A rail vehicle's wheel carrier slides up and down a vertical post of 24.8 mm diameter, and this part holds the post's upper end to the chassis. Taking the post's axis as datum, the steel side wall's outer face is 20 mm away; the wall's upper arm is 16 mm high and ends 2 mm past the axis toward the vehicle's end. The post's 30 mm head rests on the part, the carrier's sliding block rises to 15 mm below that seat, a sensor's screw head stands 19.8 mm from the axis toward the vehicle's end, and the hood is 35 mm away on the outside. The carrier's tilting moment pushes the post toward the vehicle's middle with 2.3 kN; 400 are needed a year, for dry indoor use.

The part must hold a hole square and in place against a 2.3 kN side push, within 15 mm of height. A flat blank of S235, laser cut from 10 mm plate and welded by its straight edge to the side wall, does this and leaves 5 mm above the sliding block.

The 25 mm hole is reamed after welding, in line with the post's lower support, so weld distortion doesn't tilt the post. Pressure in the hole is 2300 / (25 × 10) = 9 N/mm².

The plate ends 18 mm beyond the axis, just short of the screw head, which leaves a 5.5 mm wall there. The push goes the other way, where the plate runs on for 52 mm. That long side also gives 54 mm of edge against the wall for the weld. The outline tapers toward its far end, and its free corners are rounded to 4 mm. Being flat, the same piece turned over serves the opposite hand.

The part in FreeCAD (millimetres):

```python
"""Post lug. X runs outward and Y toward the vehicle's end, both from the vehicle's centre; the post's axis is at POST_AT, and the underside at z = 0."""

import FreeCAD as App
import Part
from FreeCAD import Vector

SIDE_X = 403
SIDE_T = 10
LUG_T = 10
LUG_WALL = 20
POST_D = 25
POST_AT = (433, 492)
SIDE_FACE_X = SIDE_X + SIDE_T


def post_lug_outline():
    px, py = POST_AT
    points = [
        Vector(SIDE_FACE_X, py - 52, 0),
        Vector(px, py - 52, 0),
        Vector(px + LUG_WALL, py - 12, 0),
        Vector(px + LUG_WALL, py + 18, 0),
        Vector(SIDE_FACE_X, py + 18, 0),
    ]
    return Part.Face(Part.makePolygon(points + points[:1]))


plate = post_lug_outline().extrude(Vector(0, 0, LUG_T))
corners = [
    e for e in plate.Edges
    if abs(e.CenterOfMass.z - LUG_T / 2) < 0.01 and e.CenterOfMass.x > SIDE_FACE_X + 1
]
plate = plate.makeFillet(4, corners)
plate = plate.cut(Part.makeCylinder(POST_D / 2, LUG_T + 2, Vector(*POST_AT, -1)))

result = plate
Part.show(result)
```
